Once a turn, a blade on a shaft parts a 2 mm sheet of wet dough against a plastic conveyor belt 440 mm wide.

What is fixed, from the shaft's axis and mid-length:
- The shaft has a flat, 15 mm from the axis and 26 wide. In it are four M6 threads, at 60 and 180 to each side.
- The belt passes at a radius of 75. The blade must just touch it along its whole width and must not cut it.
- It has to be set to the belt with a spanner.
- An inductive switch looks at the blade's end from 222 mm out, with a gap of 2.
- The shaft's torque is up to 20 N·m. It turns so that the cut pushes the blade away from the flat.

Expect some 500 cuts an hour, all day, with salty dough and wet cleaning. 60 blades a year.

The blade must pinch dough off without harming the belt, so it gets no sharp edge. A 20 degree bevel thins it from 3 mm to a flat land of 1 mm, which squeezes the dough apart. The land leans 12 degrees to the belt, so only its outer corner slides over it. Left sharp, it would scrape the belt some 500 times an hour and cut it in time, so it is rounded to a radius of 0.3 mm. That leaves 0.8 mm of the land flat.

The steel is stainless 420, air hardened to 52 HRC. It stands wet dough as long as it is cleaned daily, the land keeps its shape, and an inductive switch sees it well. The outline and slots are laser-cut first, with 0.5 mm to spare at the edge. The land and the bevel are ground after hardening, with the blade screwed to a flat bar by its slots, which also removes any warp there. The corner between land and bevel is rounded last, with a fine stone.

It is 440 mm long, so its end leaves the switch its 2 mm. On a flat 15 mm from the axis, the land's outer corner must be 73.3 mm out to run at a radius of 75. The rounding takes 0.04 mm off that radius. The four slots let the blade move 3 mm, to make this up and set the touch.

At 20 N·m the edge is pushed with 267 N, away from the flat, so the screws hold the blade, 73 mm from its edge. Across the four slots, where 414 mm of its length are left, this bends it by 32 MPa.

The part in build123d (millimetres):

```python
"""Cutter blade."""

from functools import cache
from math import radians, sqrt, tan
from build123d import *

CLEAR = {3: 3.4, 4: 4.5, 5: 5.5, 6: 6.6, 8: 9, 10: 11, 12: 13.5, 16: 17.5}
BELT_W = 440
CUTTER_R = 75
CUTTER_FLAT = 15
BLADE_T = 3
BLADE_SCREWS = (-180, -60, 60, 180)
BLADE_SLOT = 3
ADD, CUT = Mode.ADD, Mode.SUBTRACT


def outline(points):
    """A polygon; a corner with a third number is rounded by it."""
    with BuildSketch() as sketch:
        Polygon(*[p[:2] for p in points], align=None)
        for p in points:
            if len(p) > 2:
                fillet(sketch.vertices().sort_by_distance((p[0], p[1], 0))[0], p[2])
    return sketch.sketch


def prism(plane, points, depth, mode=ADD):
    extrude(plane * outline(points), amount=depth, dir=plane.z_dir, mode=mode)


def slots(plane, points, travel, width, depth, angle=0):
    with BuildSketch() as sketch:
        with Locations(*points):
            SlotCenterToCenter(travel, width, rotation=angle)
    extrude(plane * sketch.sketch, amount=depth, dir=plane.z_dir, mode=CUT)


BLADE_LAND, BLADE_BEVEL, BLADE_ROUND = 1, 20, 0.3  # the rounded corner slides on the belt
BLADE_REACH = sqrt(CUTTER_R ** 2 - (CUTTER_FLAT + BLADE_LAND) ** 2)


@cache
def make_cutter_blade():
    """Lies on z = 0, which is the shaft's flat, 15 mm from the axis; its edge looks toward +y, and x runs along the shaft from mid-length. In its slots it is set to kiss the belt: the blunt land pinches the dough off, and its rounded corner spares the belt."""
    heel = BLADE_REACH - (BLADE_T - BLADE_LAND) / tan(radians(BLADE_BEVEL))
    with BuildPart() as blade:
        prism(Plane.YZ.offset(-BELT_W / 2), [(-12, 0), (BLADE_REACH, 0), (BLADE_REACH, BLADE_LAND, BLADE_ROUND), (heel, BLADE_T), (-12, BLADE_T)], BELT_W)
        slots(Plane.XY, [(x, 0) for x in BLADE_SCREWS], BLADE_SLOT, CLEAR[6], BLADE_T, 90)
    return blade.part


result = make_cutter_blade()
```
